Between an index table's housing and its gearmotor adapter there is a 12 mm space to bridge. The piece that fills it must keep the gearmotor in line with the cam shaft, which is lifted by up to ±0.42 mm when the cam is set.

Datum: cam shaft axis, on the housing's side face. A bearing cover stands 2 mm proud of that face with a Ø39.96 pilot, true to the shaft and moving with it. Four M5 studs fixed in the housing stand at (±36.5, ±33) mm. The adapter has a Ø56 bore to centre on, and the same studs clamp it. The Ø14 shaft passes through the middle. The housing's face reaches 40 mm above and below the axis.

The gearmotor weighs about 7 kg and reacts with up to 25 N m. Dry, indoors, 200 a year.

The gearmotor must follow the shaft and not the housing, so this plate centres on the moving pilot and lets the studs have play. Its holes are 6.2 mm, which leaves 0.6 mm round an M5 stud for a lift of 0.42 mm.

A Ø40 bore fits the pilot. On the other side a register, 55.96 mm across and 2 mm high, enters the adapter. Both are turned in one chucking, so the adapter inherits the pilot's axis. The wall between them is 8 mm.

The plate is 84 × 78 × 12 mm, milled outside. At 78 mm high it stays inside the housing's face even when lifted. The studs lie 49.2 mm from the axis, so 25 N m asks only 127 N of friction at each.

C45 gives hard-wearing fits that are taken apart when the cam is reset. It is blackened against rust.

CAD program (build123d, mm):

```python
"""Drive cover. The spacer under the adapter: it sits on the bearing cover's pilot, so the gearmotor follows the cam shaft as that is set."""

from build123d import *

SLIP = 0.04  # a register's clearance, off the male part
EDGE = 0.5
PILOT_D, REGISTER_H = 40, 2
COVER_H, COVER_CORNER = 78, 2
DRIVE_COVER_W, DRIVE_COVER_T = 84, 12
STUDS = [(u, v) for u in (-36.5, 36.5) for v in (-33, 33)]
STUD_HOLE = 6.2  # drive cover and adapter rise and sink with the cam shaft
ADAPTER_BORE = 56
UP = (Align.CENTER, Align.CENTER, Align.MIN)


def cover_outline(width):
    with BuildSketch() as outline:
        Rectangle(width, COVER_H)
        chamfer(outline.vertices(), COVER_CORNER)
    return outline.sketch


with BuildPart() as cover:
    extrude(cover_outline(DRIVE_COVER_W), DRIVE_COVER_T)
    chamfer(cover.edges().group_by(Axis.Z)[-1], EDGE)
    # Register for the adapter, and the bore
    with Locations((0, 0, DRIVE_COVER_T)):
        Cylinder((ADAPTER_BORE - SLIP) / 2, REGISTER_H, align=UP)
    Hole(PILOT_D / 2)
    levels = cover.edges().filter_by(GeomType.CIRCLE).group_by(Axis.Z)
    chamfer(levels[0] + levels[-1], EDGE)
    with Locations(*STUDS):
        Hole(STUD_HOLE / 2)

result = cover.part
```
